The floor of a pump control cabinet joins four corner posts and lets the cables in. Datum: middle of its underside; x right, y rearward, z up.

- Sills carry it at y ±226 to ±276 and x ±426 to ±476.
- Posts stand on its corners. Their inner faces lie at x ±396.5 and y ±206.5.
- Foam strips of door and panels press on upright faces at x ±494.5 and y ±294.5, from z 12 to 24; the door's, at the front, is narrower, from z 15 to 21.
- The rear panel takes M6 screws at x ±137.5, z 35.
- Two gland plates lie on top, centred at x ±155, y 100. Each needs a clear window of 230 × 60, and 5.5 mm tapping screws at 0 and ±131 by ±66 from its centre.
- The door's edge swings on a radius of 13.5 about x 486, y −288.
- Load: 350 kg through the posts.
- Dust, splashing water.
- 300 a year.

One sheet of DC01, 1.9 thick, is laser cut and folded up on four sides, so floor and sealing faces have no seam between them. It is powder coated with the welded frame, with the threads masked.

- **Skirts:** 40 high at front and sides. The bend ends 3.8 up, so the foam meets flat metal. The rear skirt is 50, because at 40 its edge would be 5 from the centres of the 8.7 holes for pressed-in nuts.
- **Skirt ends:** they stop at x ±396.5 and y ±206.5, so they stand between the posts and locate them for welding.
- **Corners:** flat ears carry the posts, partly right over the sills. Each is cut off by 39 × 39; at the hinge this leaves the edge 17 from the axis, which clears the door by 3.5.
- **Cable entries:** two windows of 240 × 110, each with six 4.4 holes in which the tapping screws cut their thread.

CAD program (build123d, mm):

```python
"""Base, drawn upside down: the origin is the brief's datum, but the skirts point to -z. Turned over about y, it lies as in the cabinet."""

import math
from build123d import *

WIDTH, HEIGHT, PLINTH_H = 1000, 2150, 200
DEPTH = 600
SKIN_T = 1.52
FRAME_T = 1.9
RELIEF = 2
SIDES = (-1, 1)
CLINCH = {4: (5.4, 7.9, 2), 5: (6.4, 8.7, 2), 6: (8.7, 11, 4)}  # clinch nuts: hole, body, height
CLINCH_HOLE = CLINCH[6][0]
TAPPING_PILOT = 4.4


def corners(x, y):
    return [(i * x, j * y) for j in SIDES for i in SIDES]


def row(count, pitch, middle=0):
    return [middle + (k - (count - 1) / 2) * pitch for k in range(count)]


DOOR_FOOT = 220
DOOR_H = HEIGHT - DOOR_FOOT
MID_Z = DOOR_FOOT + DOOR_H / 2
PANEL_GAP = 4
GASKET_HALF_H = 942
SILL_H = 25
FRAME_X, FRAME_Y = (size / 2 - SKIN_T - PANEL_GAP for size in (WIDTH, DEPTH))
BASE_Z = PLINTH_H + SILL_H
ROOF_Z = 2 * MID_Z - BASE_Z
SKIRT, REAR_SKIRT, CORNER_CUT = 40, 50, 39
RECESS_W = 54
RECESS_D = 44
SEAL_W = 44
RECESS_X, RECESS_Y = FRAME_X - RECESS_W, FRAME_Y - RECESS_D
OPENING_X, OPENING_Y = RECESS_X - SEAL_W, RECESS_Y - SEAL_W
GASKET_IN, PANEL_SCREW_IN = 11, 28  # the panels' screws stand inside their gaskets, on sealing washers
EDGE_SCREW_X, EDGE_SCREW_Z = row(2, 275), GASKET_HALF_H + GASKET_IN - PANEL_SCREW_IN  # along the top and the foot of the rear panel
ENTRY_X, ENTRY_Y, ENTRY_L, ENTRY_W, ENTRY_RIM = 155, 100, 240, 110, 22
ENTRY_SCREWS = [(x, y) for x in row(3, (ENTRY_L + ENTRY_RIM) / 2) for y in row(2, ENTRY_W + ENTRY_RIM)]
ENTRY_R = 10


def prism(sketch, start, end, plane=Plane.XY, mode=Mode.ADD, taper=0):
    """Extrudes a sketch along the plane's normal, from start to end."""
    extrude(plane.offset(start) * sketch, abs(end - start), dir=plane.z_dir * math.copysign(1, end - start), taper=taper, mode=mode)


def outline(points, radius=0):
    with BuildSketch() as s:
        Polygon(*points, align=None)
        if radius:
            fillet(s.vertices(), radius)
    return s.sketch


def pads(width, height, start, end, at=((0, 0),), radius=0, plane=Plane.XY, mode=Mode.ADD):
    with BuildSketch() as s:
        with Locations(*at):
            if radius:
                RectangleRounded(width, height, radius)
            else:
                Rectangle(width, height)
    prism(s.sketch, start, end, plane, mode)


def pockets(*sizes, **words):
    pads(*sizes, **words, mode=Mode.SUBTRACT)


def bosses(d, start, end, at=((0, 0),), plane=Plane.XY, mode=Mode.ADD):
    with BuildSketch() as s:
        with Locations(*at):
            Circle(d / 2)
    prism(s.sketch, start, end, plane, mode)


def holes(*sizes, **words):
    bosses(*sizes, **words, mode=Mode.SUBTRACT)


def folded(points, t, radius=None):
    """Section of a folded sheet: the points run along one face, and the metal lies to their left."""
    near, radius = [Vector(p) for p in points], radius or t
    ways = [(b - a).normalized() for a, b in zip(near, near[1:])]
    lefts = [Vector(-w.Y, w.X) for w in (ways[0], *ways, ways[-1])]
    far = [p + (a + b) * (t / (1 + a.dot(b))) for p, a, b in zip(near, lefts, lefts[1:])]
    with BuildSketch() as s:
        Polygon(*near, *far[::-1], align=None)
        for k in range(1, len(near) - 1):
            outside, inside = (near[k], far[k]) if ways[k - 1].cross(ways[k]).Z > 0 else (far[k], near[k])
            fillet(s.vertices().sort_by_distance(inside)[0], radius)
            fillet(s.vertices().sort_by_distance(outside)[0], radius + t)
    return s.sketch


def u_section(width, depth, t, radius=None):
    return folded([(width / 2, -depth), (width / 2, 0), (-width / 2, 0), (-width / 2, -depth)], t, radius)


def frame_tray():
    """Base or roof: its skirts stand between the posts and locate them, its cut corners let the door's flange swing in."""
    prism(folded([(FRAME_Y, -REAR_SKIRT), (FRAME_Y, 0), (-FRAME_Y, 0), (-FRAME_Y, -SKIRT)], FRAME_T), -OPENING_X, OPENING_X, Plane.YZ)
    holes(CLINCH_HOLE, -FRAME_Y, FRAME_T - FRAME_Y, [(x, MID_Z + EDGE_SCREW_Z - ROOF_Z) for x in EDGE_SCREW_X], Plane.XZ)
    prism(u_section(2 * FRAME_X, SKIRT, FRAME_T), -OPENING_Y, OPENING_Y, Plane.XZ)
    deep = 2.5 * FRAME_T
    ear = [(OPENING_X, OPENING_Y), (FRAME_X - deep, OPENING_Y), (FRAME_X - deep, OPENING_Y + RELIEF), (FRAME_X, OPENING_Y + RELIEF),
           (FRAME_X, FRAME_Y - CORNER_CUT), (FRAME_X - CORNER_CUT, FRAME_Y),
           (OPENING_X + RELIEF, FRAME_Y), (OPENING_X + RELIEF, FRAME_Y - deep), (OPENING_X, FRAME_Y - deep)]
    for i, j in corners(1, 1):
        prism(outline([(i * x, j * y) for x, y in ear]), -FRAME_T, 0)


with BuildPart() as p:
    frame_tray()
    for i in SIDES:
        pockets(ENTRY_L, ENTRY_W, -FRAME_T, 0, [(i * ENTRY_X, ENTRY_Y)], radius=ENTRY_R)
        holes(TAPPING_PILOT, -FRAME_T, 0, [(i * ENTRY_X + x, ENTRY_Y + y) for x, y in ENTRY_SCREWS])

result = p.part
```
